We need the upper right side skin of an enclosed dispensing machine, 120 a year, removable for service. Datum: x from the centre plane, y from the base's front, z from the bench.

- It stands on a lower skin at z 320, outer face x 370, with M4 threads at x 345, y 290 and 480.
- Two 20 mm posts, x 293 to 313, start at y 234 and y 768. Both have M4 threads in their outer faces at z 1091; the rear one also has them in its rear face, at x 303, z 400, 700 and 1060. The rear wall lies over this skin there, under the same three screws, and comes off first.
- The roof's side begins at z 1097.5, outer face x 314.
- In front, a trim and a panel reach x 313 from z 567 up; below that is the work opening, whose edge is x 303.
- Inside, a beam reaches x 365 and a motor x 363, and column and cables pass the foot up to x 359, y 612 to 757.

It carries only itself and a passing hand.

The beam sets the width: it ends at x 365, and the wall's inner face at x 368.8 leaves nearly 4 mm. The outer face is then flush with the lower skin at x 370. From z 987 the wall slopes in to x 314.2, lies on the posts and stops 0.5 mm below the roof.

The skin only encloses, so 1.2 mm 304 sheet is enough, laser cut and bent. Turned-in front and rear edges and a bottom flange stiffen it. The inside is painted black.

The front edge forms the jamb. It reaches in to x 303 beside the work opening, but steps back to x 313.5 above it, where trim and panel begin. The bottom flange is notched for the front post, and cut out to x 362 for column and cables.

Two screws in the bottom flange join it to the lower skin, so both can be lifted off together. Two hold it at the top and three at the rear post.

The part in OpenSCAD (millimetres):

```openscad
// Right side cover.

$fn = 96;

SKIN = 1.2;
// half widths of the base front and over the side skins
BASE_HALF = 302.5;
HALF = 370;
DECK = 320;
REAR = 788;  // rear face of the frames
BACK = REAR + SKIN;
HOOD_Y = 234;
SHOULDER = 987;
EAVE = 1082;
OPENING = 567;
ROOF_SEAM = 1097;
CABLE_WAY = 362;
POST = 20;
POST_X = 303;
POST_Y = [HOOD_Y + POST / 2, REAR - POST / 2];
POST_IN = POST_X - POST / 2;
POST_OUT = POST_X + POST / 2;
SIDE_SCREW_Z = 1091;
REAR_SCREW_Z = [400, 700, 1060];
COLUMN_Y = [612, 722];
PANEL_Y = HOOD_Y - SKIN;
COVER_FOOT = [345, [290, 480]];
SCREW_HOLE = 4.5;  // M4 clearance

// rotations that point z along the way
LEFT = [0, -90, 0];
FORWARD = [90, 0, 0];
UP = [0, 0, 0];

eps = 0.1;

// A box between two x, two y and two z.
module block(x, y, z)
    translate([x[0], y[0], z[0]])
        cube([x[1] - x[0], y[1] - y[0], z[1] - z[0]]);

function about(half, middle = 0) = [middle - half, middle + half];

// Clearance holes for a screw.
module clearance(d, deep, way, points)
    for (p = points)
        translate(p) rotate(way) translate([0, 0, -eps])
            cylinder(d = d, h = deep + 2 * eps);

// Unit normal to the left of the line from a to b.
function left_of(a, b) = [a.y - b.y, b.x - a.x] / norm(b - a);

// Arc at the bend p between left normals m and n, on the face s to the left of the line.
// The inner radius is t and the outer one 2 * t.
function bend(p, m, n, t, s) =
    let (
        turn = atan2(cross(m, n), m * n),
        k = turn > 0 ? 2 * t : -t,
        centre = p + k * (m + n) / (1 + m * n),
        start = atan2(m.y, m.x),
        steps = ceil($fn * abs(turn) / 360)
    )
    [for (i = [0:steps])
        let (a = start + turn * i / steps)
        centre - (k - s) * [cos(a), sin(a)]];

function face(t, line, s) =
    let (
        last = len(line) - 1,
        lefts = [for (i = [0:last - 1]) left_of(line[i], line[i + 1])]
    )
    [
        line[0] + s * lefts[0],
        for (i = [1:last - 1]) each bend(line[i], lefts[i - 1], lefts[i], t, s),
        line[last] + s * lefts[last - 1]
    ];

// Section of bent sheet: one face follows the line, and the metal lies to its left.
module folded(t, line) {
    points = face(t, line, 0);
    others = face(t, line, t);
    polygon(concat(points, [for (i = [len(others) - 1:-1:0]) others[i]]));
}

// Extrudes a section drawn in x, z over a span of y.
module along_y(span)
    translate([0, span[1], 0]) rotate([90, 0, 0])
        linear_extrude(span[1] - span[0]) children();

// Extrudes a section drawn in x, y over a span of z.
module along_z(span)
    translate([0, 0, span[0]])
        linear_extrude(span[1] - span[0]) children();

module right_side_cover() {
    t = SKIN;
    edge = HALF - 2 * SKIN;
    top = POST_OUT + SKIN;
    jamb = BASE_HALF + 0.5;
    seam = POST_OUT + 0.5;

    difference() {
        union() {
            difference() {
                along_y([PANEL_Y + 2 * t, BACK - 2 * t])
                    folded(t, [[BASE_HALF + 1, DECK], [HALF, DECK], [HALF, SHOULDER], [top, EAVE], [top, ROOF_SEAM]]);
                block([BASE_HALF, POST_OUT + 1], about(POST / 2 + 1, POST_Y[0]), [DECK - eps, DECK + t + eps]);
                // column and cable way
                block([BASE_HALF, CABLE_WAY], [COLUMN_Y[0] - 3, BACK], [DECK - eps, DECK + t + eps]);
                clearance(SCREW_HOLE, t, UP, [for (y = COVER_FOOT[1]) [COVER_FOOT[0], y, DECK]]);
            }
            along_z([DECK + 2 * t, SHOULDER - 1])
                folded(t, [[HALF - 10, PANEL_Y], [HALF, PANEL_Y], [HALF, BACK], [HALF - 10, BACK]]);
            along_y([PANEL_Y, HOOD_Y])
                polygon([[jamb, DECK], [edge, DECK], [edge, SHOULDER + 4], [seam, EAVE + 1], [seam, OPENING - 0.5], [jamb, OPENING - 0.5]]);
            along_y([BACK - t, BACK])
                polygon([[POST_IN, DECK], [edge, DECK], [edge, SHOULDER + 4], [top, EAVE], [top, ROOF_SEAM], [POST_IN, ROOF_SEAM]]);
        }
        clearance(SCREW_HOLE, t, LEFT, [for (y = POST_Y) [top, y, SIDE_SCREW_Z]]);
        clearance(SCREW_HOLE, t, FORWARD, [for (z = REAR_SCREW_Z) [POST_X, BACK, z]]);
    }
}

right_side_cover();
```
